A parts washer on four angle legs needs a storage shelf that also ties the legs together. At the shelf's top face the legs' inner faces stand 688.8 mm apart lengthwise and 436.8 mm across, and they spread outward by 2 degrees going down. Their inside corners have a 3 mm radius. Each leg offers two M6 screws, 11 mm below the top face: measured from the shelf's centre, at ±304 mm along the front and rear, and at ±178 mm along the two ends. The shelf carries 20 kg, usually a can of waste detergent, and gets splashed. Yearly need: 20,000.

The screws sit in upright faces, so the shelf is a shallow pan turned upside down. Its 22 mm flanges lean out by the legs' 2 degrees and lie flat against them. The plan corners have a 6 mm radius and clear the 3 mm inside the legs.

I draw it in one stroke from 1.2 mm DC01, pierce the eight 6.6 mm holes from the sides afterwards, and powder coat it. The flanges do the carrying. With 100 N at the middle of each long side, between screws 608 mm apart, bending is 15,200 N mm. The flange and the 20 mm of top sheet beside it have a section modulus of about 150 mm³, which gives about 100 MPa.

A wide flat sheet pops in and out under a can. A raised bead, 11 mm wide and 1.5 mm high, therefore runs all round, 25 mm in from the edge.

The part in build123d (millimetres):

```python
"""Lower shelf, built upside down: its top face lies at z = 0, its flanges rise to z = 22 and its bead points to -z."""

from math import radians, tan
from build123d import *

STOUT = 1.2
SHELF_T = STOUT
M6_HOLE = 6.6
LEG_H = 614
SPLAY = 2
STAND_X, STAND_Y = 334, 208  # a leg's outer corner at the tub
LEAN = tan(radians(SPLAY))
SHELF_Z, SHELF_H, SHELF_R, SHELF_SCREW_AT, SHELF_SCREW_DROP = 282, 22, 6, 42, 11
BEAD_IN, BEAD_W, BEAD_H, BEAD_R = 25, 11, 1.5, 14


def strip(points, t):
    """Section of bent sheet. One face follows the points (u, v, inside radius); the metal lies on its left."""
    at = [Vector(p[:2]) for p in points]
    left = [Vector(0, 0, 1).cross(b - a).normalized() for a, b in zip(at, at[1:])]
    far = [p + (m + n) * t / (1 + m.dot(n)) for p, m, n in zip(at, left[:1] + left, left + left[-1:])]
    with BuildSketch() as section:
        Polygon(*at, *far[::-1], align=None)
        for n in range(1, len(at) - 1):
            inner, outer = (far, at) if left[n - 1].cross(left[n]).Z > 0 else (at, far)
            fillet(section.vertices().sort_by_distance(inner[n])[0], points[n][2])
            fillet(section.vertices().sort_by_distance(outer[n])[0], points[n][2] + t)
    return section.sketch


def drawn(core, section):
    """A pressing, mouth up: the section runs along the sides of the core rectangle and turns about its corners."""
    x, y = core[0] / 2, core[1] / 2
    end, side = (Plane((x, y, 0), (i, j, 0), (j, -i, 0)) * section.face() for i, j in ((1, 0), (0, 1)))
    with BuildPart() as shell:
        extrude(end, y, dir=(0, -1, 0))
        extrude(shell.faces().sort_by(Axis.X)[0], x)
        revolve(end, Axis((x, y, 0), (0, 0, 1)), 90)
        extrude(side, x, dir=(-1, 0, 0))
        mirror(about=Plane.XZ)
        mirror(about=Plane.YZ)
    return shell.part


def spot(side, along, z):
    """A place on one of the two outer faces of a leaning angle, measured from its corner."""
    return Pos(z * LEAN, z * LEAN, z) * Rot(Z=-90 * side) * Pos(X=-along if side else along) * Rot(X=90 - SPLAY)


LEGS = [Rot(Z=90 * k) * Pos(-x - LEG_H * LEAN, -y - LEG_H * LEAN) for k, (x, y) in enumerate([(STAND_X, STAND_Y), (STAND_Y, STAND_X)] * 2)]
SHELF_SCREWS = [leg * spot(side, SHELF_SCREW_AT, SHELF_Z - SHELF_SCREW_DROP) for leg in LEGS for side in (0, 1)]
SHELF = Pos(Z=SHELF_Z) * Rot(X=180)
SHELF_CORE = [2 * (half + (LEG_H - SHELF_Z) * LEAN - STOUT - SHELF_R) for half in (STAND_X, STAND_Y)]
SHELF_LINE = [(0, 0), (SHELF_R, 0, 2 * SHELF_T), (SHELF_R + SHELF_H * LEAN, SHELF_H)]
SHELF_HOLES = [SHELF.inverse() * at * Pos(Z=-STOUT) for at in SHELF_SCREWS]


def shelf_bead(inset):
    with BuildPart() as bead:
        with BuildSketch(Plane.XY.offset(inset)):
            for grow, mode in ((BEAD_W / 2, Mode.ADD), (-BEAD_W / 2, Mode.SUBTRACT)):
                RectangleRounded(*(c + 2 * (SHELF_R - BEAD_IN + grow) for c in SHELF_CORE), BEAD_R + grow, mode=mode)
        extrude(amount=-BEAD_H)
        draft(bead.faces().filter_by(Plane.XY, reverse=True), Plane.YX.offset(-inset), 60)
    return bead.part


with BuildPart() as shelf:
    add([drawn(SHELF_CORE, strip(SHELF_LINE, SHELF_T)), shelf_bead(0)])
    add(shelf_bead(SHELF_T), mode=Mode.SUBTRACT)
    with Locations(SHELF_HOLES):
        Hole(M6_HOLE / 2, 2 * SHELF_T)

result = shelf.part
```
